If the lift of a warehouse robot runs past its upper limit, a disc under each of its three guide posts must catch it. The post is 25 mm across with an M8 thread in its lower end, and rises inside a fixed aluminium sleeve of 37 mm bore. The disc has to meet a step there, where the bore narrows to 32 mm. The lift can push with 22 kN, shared by the three posts. With the lift down, the robot's base plate lies 17.6 mm below the post's end, and the lift may sink 2 mm further; the M8 screw's head, 8 mm high, needs part of that room. 900 a year are needed, for dry indoor use.

This is a thick washer that has to pass a 37 bore and catch a 32 one. At 35 across it clears the sleeve by 1 all round and overlaps the step by 1.5. With edges broken by only 0.3, the ledge still bears on 125 mm². A third of 22 kN is 7.3 kN, or 58 MPa on the aluminium.

The step pushes at the rim while the screw's head holds the middle, so the disc tries to turn inside out. At 5 thick the ring section sees roughly 7,300 × 11.2 / 2π over 55 mm³, about 235 MPa on average. Cold-drawn bar bears that, though the bore's edge may yield a little. Collar and head together take 13 of the 17.6 below the post, and 2.6 is left at the lowest point.

The 8.5 bore suits the M8 screw. Such a plain ring is quickest turned from free-cutting bar; zinc plating keeps rust off.

The part in CadQuery (millimetres):

```python
"""Stop collar."""

import cadquery as cq

COLLAR_D = 35
COLLAR_T = 5

result = (
    cq.Workplane("XY")
    .circle(COLLAR_D / 2)
    .extrude(COLLAR_T)
    .faces("<Z or >Z")
    .edges()
    .chamfer(0.3)
    .faces(">Z")
    .workplane(origin=(0, 0, COLLAR_T))
    .hole(8.5)
)
```
